This plate closes the top of a waterproof steering servo's 40.5 x 20 mm metal case and carries motor, sensor and gears. 100,000 a year.

Datum: output axis and the case's top face; x runs towards the motor. The body's middle is at x = 10.

- Case: 1.3 mm walls, inner step 1.2 deep. Cover joins at z = 3.5. Both seams watertight.
- Output bearing, bore 6, width 2.5, underside at z = 2.95; takes 130 N sideways.
- Centre gear pin: x = 10.75, in a bush 4 x 1.7 with its top at z = 1.4. The motor drives a 14.4 mm wheel on it.
- Rear gear pin, 2 mm: x = 19.75. Its gear rests at z = 5.6 and has a 7 mm cup below.
- Motor: x = 19.15, face at z = -1.1, pilot 4.5 x 0.8, M2 holes at y = ±5.5, pinion 3.5 across up to z = 2.55.
- Potentiometer: x = 0, face at z = -1.1, shaft 3, pilot 4.4, lug 1.6 x 1.2 and 0.7 high at y = 4.5, ears at x = ±7.2, z = -5.9.
- Case screws, 2 mm: x = -7.3 and 27.3, y = ±7.05.

One piece has to hold every axis, so I mould it in PA6-GF30, which gives all the seats in one shot.

A spigot drops 1.1 mm into the case's step, so the outer faces meet first. Each seam face has a groove 0.56 mm deep for a 0.8 mm cord. The floor is 1.5 mm thick.

The bearing sits on a hollow boss that lets the sensor's shaft through. At its foot, 130 N on a 3.8 mm lever gives about 18 MPa, before counting the three ribs.

The rear pin stands only 0.6 mm from the motor's axis, so it can't reach the floor. A 6.4 mm hood covers the motor pinion, open towards the centre pin for the mesh, and carries the rear pin in a hole 2.2 mm deep. It clears the gear's cup by 0.3 mm.

Two 1.4 mm dowels, 3.2 mm tall, locate the cover.

CAD program (CadQuery, mm):

```python
"""Gear deck. Carries motor, potentiometer and gear pins.
Here the output axis is at x = -10 and the case's top face at z = 24.6."""

import math
import cadquery as cq

LENGTH, WIDTH, CORNER_R = 40.5, 20.0, 1.0
CASE_TOP = 24.6
DECK_TOP = 28.1
DRAFT = 0.6
LIP_INSET, LIP_T, LIP_H = 1.42, 0.82, 0.8  # lips that locate the case parts on each other
SPIGOT = 1.1
DOWEL_X, DOWEL_Y, DOWEL_D, DOWEL_H, DOWEL_PAD_R = -3.85, 7.85, 1.4, 3.2, 1.6  # register the cover on the deck
DOWELS = [(DOWEL_X, side * DOWEL_Y) for side in (1, -1)]
SEAL_LAND = 0.4
SEAL_DEPTH = 0.56
SEAL_CORNER = 2.7
SCREW_X = 17.3
SCREW_Y = 7.05
SCREW_HOLE = 2.15
SCREW_BOSS_R = 1.8
CORNERS = [(sx * SCREW_X, sy * SCREW_Y) for sx in (1, -1) for sy in (1, -1)]
RIB_T = 1.0
# Module and teeth of each gear
MOTOR_PINION = (0.3, 9)
WHEEL_1 = (0.3, 47)  # small enough to drop straight in, between the hood and the lower bearing's boss
PINION_1 = (0.3, 11)
WHEEL_2 = (0.3, 49)
PINION_2 = (0.4, 10)
WHEEL_3 = (0.4, 35)
PINION_3 = (0.5, 11)
OUTPUT_WHEEL = (0.5, 32)
PINION_1_LOW, PINION_2_LOW = 26.0, 30.2
STAGES = [(MOTOR_PINION, WHEEL_1), (PINION_1, WHEEL_2), (PINION_2, WHEEL_3), (PINION_3, OUTPUT_WHEEL)]
SPANS = [module * (pinion_teeth + wheel_teeth) / 2 for (module, pinion_teeth), (_, wheel_teeth) in STAGES]
OUTPUT_X = -10.0
CENTRE_X = OUTPUT_X + SPANS[3]
REAR_X = CENTRE_X + SPANS[2]
MOTOR_X = CENTRE_X + SPANS[0]
PIN_D = 2.0
BUSH_PRESS = 0.03
PIN_SEAT = PIN_D - 0.02
BUSH_D = 4.0
BUSH_L = 1.7
BUSH_PROUD = 0.15
BUSH_BOSS_D = 6.0
LEAD_IN = 0.3
BEARING_BORE, BEARING_WIDTH, LOWER_BEARING_LOW = 6, 2.5, 27.55
LOWER_JOURNAL_D = BEARING_BORE - 0.02
POT_SHAFT_D = 3.0
DECK_LOW = CASE_TOP - SPIGOT
DECK_FLOOR, DECK_PARTING, DECK_BLOCK_R, DECK_RIB_H, GEAR_1_ROOM_R = 25.0, 25.8, 2.2, 2.2, 7.35
HOOD_D, HOOD_CEILING, HOOD_TOP, POST_D, REAR_PIN_LOW = 6.4, 27.5, 28.7, 4.4, 28.0
MOTOR_BOSS_H = 0.8
MOTOR_PILOT_D = 4.5  # the front boss, which centres the motor in the deck
MOTOR_SCREW_Y = 5.5
MOTOR_HOLE = 4.2
POT_H = 5.5
POT_EAR_X = 7.2
POT_EAR_T = 0.7
POT_PILOT_D = 4.4
POT_PILOT_H = 0.9
POT_LUG_Y = 4.5
POT_LUG = (1.6, 1.2, 0.7)
POT_LOW, POT_BOSS_D, POT_SCREW_D, MOTOR_SCREW_D = DECK_LOW - POT_H, 3.2, 1.6, 2.0


def level(z):
    return cq.Workplane("XY", origin=(0, 0, z))


def outline(inset, corner_r):
    """A rounded rectangle, inset from the body's sides."""
    return cq.Sketch().rect(LENGTH - 2 * inset, WIDTH - 2 * inset).vertices().fillet(corner_r)


def inside(inset, block_r, corner_r=0.6):
    """An outline inset from the body's sides, less four blocks round the screws."""
    x, y = LENGTH / 2 - inset, WIDTH / 2 - inset
    bx, by = SCREW_X - block_r, SCREW_Y - block_r
    points = [
        (x, by), (bx, by), (bx, y), (-bx, y), (-bx, by), (-x, by),
        (-x, -by), (-bx, -by), (-bx, -y), (bx, -y), (bx, -by), (x, -by), (x, by),
    ]
    inner_corners = cq.selectors.BoxSelector((-bx - 0.1, -by - 0.1, -1), (bx + 0.1, by + 0.1, 1))
    return (
        cq.Sketch()
        .polygon(points)
        .vertices(">X or <X or >Y or <Y")
        .fillet(corner_r)
        .reset()
        .vertices(inner_corners)
        .fillet(block_r)
        .reset()
    )


def seal_groove(z):
    land = level(z).placeSketch(outline(LIP_INSET, SEAL_CORNER - LIP_INSET)).extrude(SEAL_DEPTH)
    return level(z).placeSketch(outline(SEAL_LAND, SEAL_CORNER - SEAL_LAND)).extrude(SEAL_DEPTH).cut(land)


def discs(z, d, height, *places, taper=0):
    return level(z).pushPoints(list(places)).circle(d / 2).extrude(height, taper=taper)


output, centre, rear, motor = (OUTPUT_X, 0), (CENTRE_X, 0), (REAR_X, 0), (MOTOR_X, 0)
ears = [(OUTPUT_X + side * POT_EAR_X, 0) for side in (1, -1)]
bearing_top = LOWER_BEARING_LOW + BEARING_WIDTH

# Band, spigot, lip and the two seal grooves
body = outline(0, CORNER_R)
spigot = level(DECK_LOW).placeSketch(inside(LIP_INSET, SCREW_BOSS_R)).extrude(SPIGOT)
deck = (
    level(DECK_PARTING)
    .placeSketch(body)
    .extrude(DECK_TOP - DECK_PARTING, taper=DRAFT)
    .union(level(CASE_TOP).placeSketch(body).extrude(DECK_PARTING - CASE_TOP))
    .union(spigot.faces("<Z").edges().chamfer(LEAD_IN))
    .cut(seal_groove(CASE_TOP))
    .cut(seal_groove(DECK_TOP - SEAL_DEPTH))
)
lip_inner = LIP_INSET + LIP_T
block = 2 * (3 + DECK_BLOCK_R)
lip = (
    level(DECK_TOP)
    .rect(LENGTH - 2 * LIP_INSET, WIDTH - 2 * LIP_INSET)
    .extrude(LIP_H)
    .faces(">Z")
    .edges()
    .chamfer(0.3)
    .cut(level(DECK_TOP).rect(LENGTH - 2 * lip_inner, WIDTH - 2 * lip_inner).extrude(LIP_H))
    .cut(level(DECK_TOP).rarray(2 * (SCREW_X + 3), 2 * (SCREW_Y + 3), 2, 2).rect(block, block).extrude(LIP_H))
    .cut(level(DECK_TOP).center(DOWEL_X, 0).rect(2 * (DOWEL_PAD_R + 0.3), WIDTH).extrude(LIP_H))
)
draw_in = (DECK_TOP - DECK_FLOOR) * math.tan(math.radians(1))
pocket = (
    cq.Workplane("XY")
    .placeSketch(
        inside(lip_inner, DECK_BLOCK_R).moved(cq.Location((0, 0, DECK_TOP))),
        inside(lip_inner + draw_in, DECK_BLOCK_R + draw_in, 0.6 - draw_in).moved(cq.Location((0, 0, DECK_FLOOR))),
    )
    .loft(ruled=True)
    .faces("<Z")
    .edges()
    .fillet(0.3)
)
deck = deck.union(lip).cut(pocket)

# Boss for the lower bearing, with three ribs, and the hood over the motor pinion, which carries the rear pin
journal = discs(LOWER_BEARING_LOW, LOWER_JOURNAL_D, BEARING_WIDTH - 0.1, output)
rib_end = LIP_INSET + LIP_T / 2 - LENGTH / 2
cross_ribs = (
    level(DECK_FLOOR)
    .center(*output)
    .rect(RIB_T, WIDTH - 2 * LIP_INSET - LIP_T)
    .extrude(DECK_RIB_H, taper=1)
)
end_rib = (
    level(DECK_FLOOR)
    .center((rib_end + OUTPUT_X) / 2, 0)
    .rect(OUTPUT_X - rib_end, RIB_T)
    .extrude(DECK_RIB_H, taper=1)
)
deck = (
    deck.union(discs(DECK_FLOOR, BEARING_BORE + 0.7, LOWER_BEARING_LOW - DECK_FLOOR, output, taper=DRAFT))
    .union(journal.faces(">Z").edges().chamfer(LEAD_IN))
    .union(cross_ribs)
    .union(end_rib)
    .union(discs(DECK_FLOOR, HOOD_D, HOOD_TOP - DECK_FLOOR, rear, taper=1))
    .union(discs(HOOD_TOP, POST_D, PINION_2_LOW - HOOD_TOP, rear, taper=1))
    .cut(discs(DECK_FLOOR, 2 * GEAR_1_ROOM_R, PINION_2_LOW - DECK_FLOOR, centre, taper=-DRAFT))
    .cut(discs(DECK_LOW, MOTOR_HOLE, HOOD_CEILING - DECK_LOW, motor, taper=DRAFT))
    .cut(discs(DECK_LOW, MOTOR_PILOT_D + 0.05, MOTOR_BOSS_H + 0.15, motor))
    .copyWorkplane(level(PINION_2_LOW))
    .pushPoints([rear])
    .cskHole(PIN_SEAT, PIN_D + 0.3, 90, PINION_2_LOW - REAR_PIN_LOW)
)

# Two dowels, which find the cover before the gear pins reach their bushes
dowel_pads = (
    level(DECK_FLOOR)
    .moveTo(DOWEL_X - DOWEL_PAD_R, WIDTH / 2 - LIP_INSET)
    .lineTo(DOWEL_X - DOWEL_PAD_R, DOWEL_Y)
    .threePointArc((DOWEL_X, DOWEL_Y - DOWEL_PAD_R), (DOWEL_X + DOWEL_PAD_R, DOWEL_Y))
    .lineTo(DOWEL_X + DOWEL_PAD_R, WIDTH / 2 - LIP_INSET)
    .close()
    .extrude(DECK_TOP - DECK_FLOOR, taper=DRAFT)
    .mirror("XZ", union=True)
)
dowels = discs(DECK_TOP, DOWEL_D, DOWEL_H, *DOWELS).faces(">Z").edges().chamfer(0.4)
deck = deck.union(dowel_pads).union(dowels)

# Seat of the centre bush
deck = (
    deck.union(discs(DECK_FLOOR, BUSH_BOSS_D, PINION_1_LOW - BUSH_PROUD - DECK_FLOOR, centre, taper=2))
    .copyWorkplane(level(PINION_1_LOW - BUSH_PROUD))
    .pushPoints([centre])
    .cskHole(BUSH_D - BUSH_PRESS, BUSH_D + 0.5, 110, BUSH_L - BUSH_PROUD)
)

# Seat of the potentiometer: pilot, slot for its lug, shaft bore and two screw bosses, which begin above the spigot's chamfer
lug_slot = (
    level(DECK_LOW)
    .center(OUTPUT_X, POT_LUG_Y)
    .rect(POT_LUG[0] + 0.1, POT_LUG[1] + 0.3)
    .extrude(POT_LUG[2] + 0.1)
)
ear_top = POT_LOW + POT_EAR_T
deck = (
    deck.cut(discs(DECK_LOW, POT_PILOT_D + 0.1, POT_PILOT_H + 0.1, output))
    .cut(discs(DECK_LOW, POT_SHAFT_D + 0.45, bearing_top - DECK_LOW, output, taper=DRAFT))
    .cut(lug_slot)
    .union(discs(DECK_LOW + LEAD_IN, POT_BOSS_D, ear_top - DECK_LOW - LEAD_IN, *ears, taper=DRAFT))
    .cut(discs(ear_top, 0.8 * POT_SCREW_D, DECK_FLOOR - 0.6 - ear_top, *ears, taper=DRAFT))
)

# Holes for the motor screws and the case screws
motor_screws = [(MOTOR_X, MOTOR_SCREW_Y), (MOTOR_X, -MOTOR_SCREW_Y)]
deck = (
    deck.cut(discs(DECK_LOW, MOTOR_SCREW_D + 0.2, DECK_FLOOR - DECK_LOW, *motor_screws))
    .cut(discs(DECK_TOP, SCREW_HOLE + 0.05, DECK_LOW - DECK_TOP, *CORNERS, taper=DRAFT))
)

result = deck
```
